A balancing cylinder on a robot pulls all the time, with up to 73 kN in use and 95 kN when its rupture disc opens. Both ends swivel, so there is no side load. Design its rod.

Distances are from the cylinder's rear pin. The front pin moves between 703.5 and 1,012.6 mm. The front eye has a flat face 92 mm before its pin, with a thread M27×2, 36 deep. The piston is 40 long: M27×2 for 30 mm from its rear, then a 36 mm socket, 10 deep, that goes over the rod. The barrel's floor is at 68 and the gland's inner end at 460. At full stretch the piston must stay 25 mm clear of the gland, for overruns.

Seal, guide and wiper suit a 36 mm rod. They go on from the piston's end. Dust gets past the bellows. 1,200 a year.

The clearances decide the length between shoulders. For 25 mm of air at full stretch it must be at least 495.6 mm, and at 496 the piston still stays 17 mm off the barrel's floor when drawn in.

The rod only pulls, so buckling plays no part and the weakest place is the neck behind each thread: 23.8 mm, 445 mm². At 95 kN that is 213 MPa, and 236 from tightening the joints, well within 42CrMo4. Piston and eye are drawn against the shoulders with about 105 kN, more than the rod ever pulls, so the joints don't open and close with each stroke. The necks' corners are rounded with R1.

Ends are turned and threaded M27×2, for 25 and 27 mm. The 36 mm length is ground and hard chromed, for the seal's sake and against dust. A cone at the piston's end leads the seal on. An 8 mm cross hole near the eye serves to hold the rod while piston and eye are tightened; it never reaches the gland. 105 kN takes about 480 N m, and a plain tommy bar would bend: held at both ends, it would see some 4,800 MPa. So hold the rod with a close-fitting fork on a lever, and a hardened 8 mm pin through both prongs and the rod. A fork comes off sideways, where a closed ring would be caught once the eye is on. The pin is then only sheared, with 13 kN on each side, or 265 MPa.

The part in OpenSCAD (millimetres):

```openscad
// Piston rod, along Z: z = 0 is its end in the piston, not the cylinder's rear pin, and the eye's end is on top.

$fn = 96;

LEAD_IN = 0.5;
TURNED_LEAD = [3, 1];  // length, depth
RELIEF_R = 1;  // DIN 76
ROD_D = 36;

THREAD_D = 27;
RELIEF_D = 23.8;
RELIEF_LENGTH = 5;
PISTON_THREAD = 25;
EYE_THREAD = 27;
ROD_LENGTH = 496;

TOMMY_D = 8;
TOMMY_FROM_TOP = 44;

eps = 0.1;

// heights of the steps
z1 = PISTON_THREAD;
z2 = z1 + RELIEF_LENGTH;
z3 = z2 + ROD_LENGTH;
z4 = z3 + RELIEF_LENGTH;
length = z4 + EYE_THREAD;

// Corners (radius, z) of a thread with a lead-in on both edges.
function thread(from, to) = [
    [THREAD_D / 2 - LEAD_IN, from],
    [THREAD_D / 2, from + LEAD_IN],
    [THREAD_D / 2, to - LEAD_IN],
    [THREAD_D / 2 - LEAD_IN, to]
];

// Corners (radius, z) of a thread relief, rounded at both shoulders.
function relief(from, to) = let (r = RELIEF_D / 2 + RELIEF_R) [
    for (a = [270:-5:180]) [r + RELIEF_R * cos(a), from + RELIEF_R + RELIEF_R * sin(a)],
    for (a = [180:-5:90]) [r + RELIEF_R * cos(a), to - RELIEF_R + RELIEF_R * sin(a)]
];

// The rod's full diameter, with a long cone at the piston's end.
shank = [
    [ROD_D / 2 - TURNED_LEAD[1], z2],
    [ROD_D / 2, z2 + TURNED_LEAD[0]],
    [ROD_D / 2, z3 - LEAD_IN],
    [ROD_D / 2 - LEAD_IN, z3]
];

module turned() {
    rotate_extrude()
        polygon(concat(
            [[0, 0]],
            thread(0, z1),
            relief(z1, z2),
            shank,
            relief(z3, z4),
            thread(z4, length),
            [[0, length]]
        ));
}

difference() {
    turned();

    // hole for a tommy bar
    translate([0, 0, length - TOMMY_FROM_TOP])
        rotate([0, 90, 0])
            cylinder(d = TOMMY_D, h = ROD_D + 2 * eps, center = true);
}
```
